Two battery packs ride side by side on a tray beneath a drone's hub.

Positions are from the tray's middle: x across, y fore and aft, in mm.
- Packs: 95 × 250 each, centred at x ±48.5, 3.75 kg each, up to 2 g in flight. They rest on a 180 × 240 rubber pad glued to the tray.
- Two straps, 25 wide and 1.5 thick, loop round both packs and the tray at y ±78.
- Each pack's foot is held by an M5 thumb screw at x ±48.5, y −148.
- Supports below: four flat saddles with M3 threads at x ±55, y ±116.
- At the tray's height, the clamps on the legs reach in to 210 from the middle on either side.
- It should not conduct if a pack's case is damaged. Rain.
- 150 a year.

A flat plate that must insulate points to phenolic laminate, 3 mm thick. At 150 a year it is routed from sheet, with no tool to pay for.

The four support screws lie under the rubber pad, so their 3.4 mm holes are countersunk and the heads stay out of the packs' way. The straps pass down through four slots, 26 × 3.2 mm, at x ±96.75. That is right beside the packs' outer faces, so a strap pulls straight down and can't slide along the tray.

Laminate this thin won't hold an M5 thread that is used at every battery change. Two 6.4 mm holes take pressed-in steel nuts for the thumb screws.

The outline is 400 × 330 mm with 65 mm corners. It leaves 17 mm of material beyond the thumb screws' centres and 10 mm to the leg clamps.

The model, in FreeCAD:

```python
"""Tray."""

import FreeCAD as App
import Part
from FreeCAD import Vector

CLEAR = {3: 3.4, 4: 4.5, 5: 5.5}
PLATE_T = 3
PLATE_NUT = {3: (4.2, 0.9, 6.3, 1.5), 5: (6.4, 1.5, 8.7, 3)}  # press-in nuts: hole, shank, body, height
LEG_Y = 90
SADDLE_X = 55
SADDLE_SCREW = 26
TRAY, TRAY_CORNER = (400, 330), 65
PACK = (95, 250, 85)
PACK_X = 48.5
THUMB_Y = -148
STRAP_Y = 78
STRAP_T = 1.5
STRAP_SLOT = (3.2, 26)
PACK_SIDE = PACK_X + PACK[0] / 2


def four(x, y):
    return [(x, y), (-x, y), (-x, -y), (x, -y)]


TRAY_SCREWS = four(SADDLE_X, LEG_Y + SADDLE_SCREW)
STRAP_SLOTS = four(PACK_SIDE + STRAP_T / 2, STRAP_Y)
THUMB_SCREWS = [(PACK_X, THUMB_Y), (-PACK_X, THUMB_Y)]

SCREW_HEADS = {  # diameter, height, key
    "ISO4762": {3: (5.5, 3, 2.5), 4: (7, 4, 3), 5: (8.5, 5, 4), 8: (13, 8, 6)},
    "ISO7380": {3: (5.7, 1.65, 2), 4: (7.6, 2.2, 2.5), 5: (9.5, 2.75, 3)},
    "ISO10642": {3: (6.72, 1.86, 2)},
    "TAPPING": {2.2: (4.2, 1.8, 1.3)}}


def slot(x, y):
    r = STRAP_SLOT[0] / 2
    end = STRAP_SLOT[1] / 2
    h = end - r
    a, b = Vector(x + r, y - h, 0), Vector(x + r, y + h, 0)
    c, d = Vector(x - r, y + h, 0), Vector(x - r, y - h, 0)
    wire = Part.Wire([
        Part.LineSegment(a, b).toShape(),
        Part.Arc(b, Vector(x, y + end, 0), c).toShape(),
        Part.LineSegment(c, d).toShape(),
        Part.Arc(d, Vector(x, y - end, 0), a).toShape()])
    return Part.Face(wire).extrude(Vector(0, 0, PLATE_T))


tray = Part.makeBox(TRAY[0], TRAY[1], PLATE_T, Vector(-TRAY[0] / 2, -TRAY[1] / 2, 0))
corners = [e for e in tray.Edges if e.BoundBox.ZLength > PLATE_T / 2]
tray = tray.makeFillet(TRAY_CORNER, corners)

cuts = [slot(x, y) for x, y in STRAP_SLOTS]

hole_r = CLEAR[3] / 2
head_r = SCREW_HEADS["ISO10642"][3][0] / 2
sink = head_r - hole_r  # 90 degree countersink
for x, y in TRAY_SCREWS:
    cuts.append(Part.makeCylinder(hole_r, PLATE_T, Vector(x, y, 0)))
    cuts.append(Part.makeCone(hole_r, head_r, sink, Vector(x, y, PLATE_T - sink)))

for x, y in THUMB_SCREWS:
    cuts.append(Part.makeCylinder(PLATE_NUT[5][0] / 2, PLATE_T, Vector(x, y, 0)))

for c in cuts:
    tray = tray.cut(c)

result = tray.removeSplitter()
Part.show(result)
```
